An oil-filled capacitor cell is closed by this part, which also carries its three terminals and lifts them, by bulging, when the cell fails. Datum: the cell's centre, at the top of its rim.

- Can: 0.6 mm steel, 113 x 92.4 mm outside, 15 mm corners, with an outward edge for a double seam.
- Terminals at x = -24, 0, 24: ceramic bushings with a square spigot, 10.5 mm wide with 2.5 mm corners. Each seals on a flat ring 19 mm across and passes on up to 1.7 N m of nut torque.
- A filling hole at y = 15 for a plug with a 3.9 mm stem, soldered.
- A clamp presses on one long side of the rim; it must not hinder the bulge.
- At about 5 bar the outer terminals must rise about 4 mm while the rim stays put.
- Neighbouring cells follow at 117 mm; a rod's face is 48.2 mm from the centre across the width.
- 12,000 a year.

The middle must give and the edge must not. Steel of 0.6 mm does both: it is thin enough to yield as a panel, and it rolls evenly with the can's edge of the same thickness. I blank, draw and pierce it from DC01, and plate it so that the plug can be soldered.

The panel lies 3 mm below the rim. Its upright wall locates in the can and backs the seam, and the clamp rests on the rim without touching the panel. The finished seam measures 116.6 x 96 mm, which leaves 0.4 mm to the next cell and 0.2 mm to the rod.

The terminal holes are square, 10.7 mm, so the bushings cannot spin under the nut's torque. The panel round them stays flat for the seals. The filling hole is 4.1 mm. The rise of 4 mm is an estimate; only pressure tests on closed cells can confirm it.

CAD program (build123d, mm):

```python
"""Lid. Double-seamed round the can's hook; before seaming, with a flat flange of the given width."""

from build123d import *

CAN_L = 113
CAN_W = 92.4
CAN_R = 15
CAN_T = 0.6
SEAM_H, PANEL_DEPTH = 3, 3
FILL_Y = 15
FILL_HOLE = 4.1
STUD_PITCH = 24
SPIGOT_R = 2.5
LID_HOLE = 10.7


def can_outline(grow, z=0):
    """The can's plan, grown on all sides, at height z."""
    with BuildSketch(Plane.XY.offset(z)) as plan:
        RectangleRounded(CAN_L + 2 * grow, CAN_W + 2 * grow, CAN_R + grow)
    return plan.sketch


def rim(part, grow, z):
    """The edges of a part that lie on that outline."""
    outline = can_outline(grow, z).wire()
    return [edge for edge in part.edges() if outline.distance_to(edge @ 0.5) < 0.01]


flange = 0

t = CAN_T
with BuildPart() as lid:
    extrude(can_outline(flange or 3 * t), -t)
    extrude(can_outline(-t), -PANEL_DEPTH - t)
    extrude(can_outline(-2 * t), -PANEL_DEPTH, mode=Mode.SUBTRACT)
    fillet(rim(lid, -2 * t, -PANEL_DEPTH) + rim(lid, -t, -t), t)
    fillet(rim(lid, -t, -PANEL_DEPTH - t) + rim(lid, -2 * t, 0), 2 * t)
    if not flange:
        extrude(can_outline(3 * t) - can_outline(2 * t), -SEAM_H)
        extrude(can_outline(2 * t, -SEAM_H) - can_outline(t, -SEAM_H), t)
        extrude(can_outline(t, -SEAM_H) - can_outline(0, -SEAM_H), SEAM_H - 2 * t)
        fillet(rim(lid, 2 * t, -t) + rim(lid, 3 * t, -SEAM_H) + rim(lid, 0, -SEAM_H), t)
        fillet(rim(lid, 3 * t, 0), 2 * t)
    with BuildSketch(), GridLocations(STUD_PITCH, 0, 3, 1):
        RectangleRounded(LID_HOLE, LID_HOLE, SPIGOT_R)
    extrude(amount=-PANEL_DEPTH - t, mode=Mode.SUBTRACT)
    with Locations((0, FILL_Y)):
        Hole(FILL_HOLE / 2)

result = lid.part
```
